The rear window of a 1:14 loader's cab needs a clear pane. The opening, 37 mm wide and 19 mm high with 4 mm corners, is cut in a flat wall of 1 mm painted steel, and from its centre there are 25.5 mm to a rail on either side, 18.5 mm down to one bend of the wall and 17 mm up to the next. When staff tilt the cab back, the outside of this wall comes to rest on a steel edge, and drivers' sand and wiping cloths reach the pane daily; 200 are needed a year.

The wall's outside has to stay free because the cab leans on it, so the pane is glued to the inside. It then lies 1 mm behind the outer surface, where the steel edge can't touch it.

Clear acrylic, 1 mm thick, is laser-cut; the cut leaves a clean edge and needs no tool. It will scratch sooner than glass, but it stands a knock better. A hard drop can still crack it, into fewer and larger pieces than glass, though their edges may be sharp.

At 42 × 24 mm the pane overlaps the opening by 2.5 mm all round. That is enough for a bead of glue that doesn't creep into view. It still leaves 4.5 mm to the rails and at least 5 mm to the bends, so it lies flat. The corners have a radius of 3 mm, which avoids sharp points where a crack could start.

The model, in CadQuery:

```python
"""Rear glass: x runs up the wall, y across it and z outward, from the middle of the pane's inner face."""

import cadquery as cq

THIN = 1
REAR_WINDOW = (37, 19)

result = (
    cq.Workplane("XY")
    .rect(REAR_WINDOW[1] + 2 * 2.5, REAR_WINDOW[0] + 2 * 2.5)
    .extrude(THIN)
    .edges("|Z")
    .fillet(3)
)
```
